Under a bicycle's bottom bracket, the pull of a long brake rod must be turned toward the rear wheel. This piece does that, rocking about 6° on a fixed pivot. Positions are from the pivot, rearward and upward positive.

- Pivot: a screw with a 6.8 mm shoulder.
- Long rod: its pin at (−19.3, −18.9) mm, on the left face, pulling forward and up at 45° with 960 N.
- Rear link: its pin at (−0.3, −24.7) mm, on the right face, pulled rearward with 1,060 N.
- Both pins pass through with M5 threads and are nutted.
- Return spring: a 1.4 mm wire hook at (−11.9, 9.1) mm must be pushed upward when the brake is applied.
- Road spray, 100,000 a year, bright finish.

All the forces lie close to one plane, so a flat plate does the work and one die makes it. I use 3.42 mm S355, chromed. The rear link's pin bears on the plate with 1,060 / (5 × 3.42) = 62 MPa, and the pivot, which takes about 930 N, with 40 MPa.

The outline joins four points, the pivot, the two pins and a tail, with a 7.5 mm border all round. That leaves 4 mm of metal round the 7 mm pivot hole and nearly 5 mm round the 5.1 mm pin holes, more than the plate's thickness, so the punched webs stay sound. Filling in between the points costs little steel and keeps the two loaded pins stiffly tied together.

The tail reaches forward about 23 mm from the pivot. Its upper edge lies just under the spring's hook, so it needs no extra hole.

The model, in FreeCAD:

```python
"""Lower bell crank."""

from math import asin, atan2, cos, degrees, pi, radians, sin, sqrt, tan
import FreeCAD as App
import Part
from FreeCAD import Vector


def ray(length, angle):
    return Vector(length * cos(radians(angle)), length * sin(radians(angle)), 0)


def bearing(v):
    return degrees(atan2(v.y, v.x))


THICK = 3.42
DRAFT = 7
SLOPE = tan(radians(DRAFT))
WHEEL_R = 355
DROP = 55
DOWN_ANGLE = 134.5
CHAIN_PITCH = 12.7
LINKS = 114
BIG_TEETH = 48
SMALL_TEETH = 18
FREE_LINKS = LINKS - (BIG_TEETH + SMALL_TEETH) / 2
CENTRES = CHAIN_PITCH / 4 * (FREE_LINKS + sqrt(FREE_LINKS**2 - 2 * ((BIG_TEETH - SMALL_TEETH) / pi) ** 2))
DRIVE_ANGLE = degrees(asin(DROP / CENTRES))
BRACKET_AT = Vector(0, WHEEL_R - DROP, 0)
REAR_AT = BRACKET_AT + ray(CENTRES, DRIVE_ANGLE)
SHELL_HALF = 34
SHELL_D = 43
LOWER_PIVOT = Vector(-12, -31, 5)
LUG_HALF = 15
EYE_ANGLE = 120
EYE_REACH = 30
TOE = Vector(-13, -32, 0)
SPRING_EYE = ray(15, bearing(TOE))
COIL_WIRE = 1.4
COIL_R = 6.3
COIL_Z = 7.6
COIL_IN = EYE_ANGLE - degrees(asin((COIL_R + COIL_WIRE / 2 + 14 + (LUG_HALF - COIL_Z) * SLOPE) / EYE_REACH))
PULL_ANGLE = 189
REAR_OFFSET = -28
LINK_LENGTH = 531
TO_SHELL = Vector(-LOWER_PIVOT.x, -LOWER_PIVOT.y, 0)
LINK_END = REAR_AT + ray(LINK_LENGTH, PULL_ANGLE) + ray(-REAR_OFFSET, PULL_ANGLE + 90)
LOWER_IN, LOWER_OUT = ray(27, DOWN_ANGLE + 90), LINK_END - BRACKET_AT + TO_SHELL
PIVOT_HOLE = 7
PIN_HOLE = 5.1
RETURN_Z = THICK + 14.5
RETURN_SEAT = SHELL_D / 2 + (SHELL_HALF + 1 - LOWER_PIVOT.z - RETURN_Z + COIL_Z) * SLOPE
RETURN_ANGLE = bearing(TO_SHELL) + degrees(asin((COIL_R + COIL_WIRE / 2 + RETURN_SEAT) / TO_SHELL.Length)) + COIL_IN + 180
LOWER_RIM = 7.5
LOWER_TAIL = ray(16, RETURN_ANGLE - bearing(TOE) + degrees(asin((LOWER_RIM + COIL_WIRE / 2) / SPRING_EYE.Length)))


outline = Part.makePolygon([Vector(0, 0, 0), LOWER_TAIL, LOWER_IN, LOWER_OUT, Vector(0, 0, 0)])
plate = Part.Face(outline).makeOffset2D(LOWER_RIM).extrude(Vector(0, 0, THICK))
holes = [Part.makeCylinder(PIVOT_HOLE / 2, THICK)]
holes += [Part.makeCylinder(PIN_HOLE / 2, THICK, p) for p in (LOWER_IN, LOWER_OUT)]

result = plate.cut(holes)
Part.show(result)
```
